Please design the half shell that holds a rotor arm in the hub of a spraying multirotor. Two of them close round each arm, one above and one below, and I want them identical.

Datum: the arm's axis, at the middle of the grip. The arm is a 30 mm tube with a 1 mm wall and a 3 mm hole, top and bottom, 12 towards the hub. The hub plates are 2 mm thick, with inner faces 18 above and below the axis. Each has four 3.4 mm holes at ±20 along the arm and ±18.5 across it, and two 5 mm holes on the arm's line at ±20.

In the worst case the arm brings 60 N of lift and 37 N m of bending. The next arm leaves you 30 to each side. Spray and wash water reach it. Yearly need: 3,200.

At 3,200 a year from one cavity, with pegs, ribs and holes all in the die's direction, die casting in A380 suits this piece. It parts at the split face.

The arm is glued in, since the bolts mustn't squeeze its thin wall. The shell is 48 long and 1.6 thick, bored 0.1 over the tube's radius for the glue. Four posts stand exactly 18 high, so a pair fills the space between the plates and the bolts clamp metal to metal without crushing the arm. The plates take the bending as a push and a pull, 38 mm apart: 37 N m is about 970 N in each, shared by the dowels and the grip of the bolts. Ribs 3.2 wide tie the posts to the shell.

Two dowels, 4.9 across and 1.8 high, key each half into its plate without standing through it. A small peg enters the arm's hole and sets its place and angle. The bolt holes are cored from both sides with 1.5 degrees of draft. Powder coating leaves the seat, dowels and bolting faces bare.

CAD program (OpenSCAD, mm):

```openscad
/* Root clamp. Die-cast half shell, bonded round the arm. The bolts draw the posts of a pair solid between the hub plates, and two dowels key each half into its plate. */

$fn = 96;
eps = 0.01;

M3_CLEAR = 3.4;
LEAD_IN = 0.3;
ARM_D = 30;
ROOT_BOLT = 20;
ROOT_L = 48;
ROOT_WALL = 1.6;
ROOT_POST_D = 8;
ROOT_RIB = 3.2;
ROOT_GLUE = 0.1;
ROOT_PEG_AT = -12;
DOWEL_D = 4.9;
DOWEL_H = 1.8;
CLAMP_L = 44;
CLAMP_H = 18;
CLAMP_BOLT = 18.5;
CLAMP_DRAFT = 1.5;
PEG_D = 2.8;
PEG_H = 0.8;
BOTH = [-1, 1];

bore = ARM_D / 2 + ROOT_GLUE;
taper = CLAMP_H * tan(CLAMP_DRAFT);

// A solid of revolution about Z, from [radius, height] corners.
module turned(outline) {
    rotate_extrude() polygon(outline);
}

// A block on the floor, drafted inwards on all four sides.
module drafted(length, width) {
    linear_extrude(height = CLAMP_H, scale = [1 - 2 * taper / length, 1 - 2 * taper / width])
        square([length, width], center = true);
}

// A cylinder along the arm.
module along_arm(r, length) {
    rotate([0, 90, 0]) cylinder(r = r, h = length, center = true, $fn = 192);
}

module at_bolts() {
    for (x = BOTH, y = BOTH)
        translate([x * ROOT_BOLT, y * CLAMP_BOLT, 0]) children();
}

// A cored bolt hole between two heights, widening from its waist to both faces.
module core_pin(low, high) {
    half = (high - low) / 2;
    waist = low + half;
    mouth = M3_CLEAR / 2 + half * tan(CLAMP_DRAFT);
    turned([
        [0, low - eps], [mouth, low - eps], [mouth, low],
        [M3_CLEAR / 2, waist],
        [mouth, high], [mouth, high + eps], [0, high + eps]
    ]);
}

// Stands in a clamp's seat and enters the arm's wall.
module peg() {
    turned([
        [0, ARM_D / 2 - PEG_H], [PEG_D / 2 - 0.05, ARM_D / 2 - PEG_H],
        [PEG_D / 2, ARM_D / 2 + PEG_H], [0, ARM_D / 2 + PEG_H]
    ]);
}

// Keys the clamp into its hub plate, on a shoulder flush with the posts.
module dowel() {
    turned([
        [0, bore - 1], [DOWEL_D / 2 + 0.8, bore - 1],
        [DOWEL_D / 2 + 0.6, CLAMP_H], [DOWEL_D / 2, CLAMP_H],
        [DOWEL_D / 2 - 0.04, CLAMP_H + DOWEL_H - LEAD_IN],
        [DOWEL_D / 2 - LEAD_IN, CLAMP_H + DOWEL_H], [0, CLAMP_H + DOWEL_H]
    ]);
}

module clamp() {
    difference() {
        union() {
            intersection() {
                drafted(ROOT_L, CLAMP_L);
                along_arm(bore + ROOT_WALL, ROOT_L + 2 * eps);
            }
            for (side = BOTH)
                translate([side * ROOT_BOLT, 0, 0]) {
                    drafted(ROOT_RIB, 2 * CLAMP_BOLT);
                    dowel();
                }
            at_bolts()
                cylinder(r1 = ROOT_POST_D / 2, r2 = ROOT_POST_D / 2 - taper, h = CLAMP_H);
        }
        along_arm(bore, 2 * ROOT_L);
        at_bolts() core_pin(0, CLAMP_H);
    }
    translate([ROOT_PEG_AT, 0, 0]) peg();
}

clamp();
```
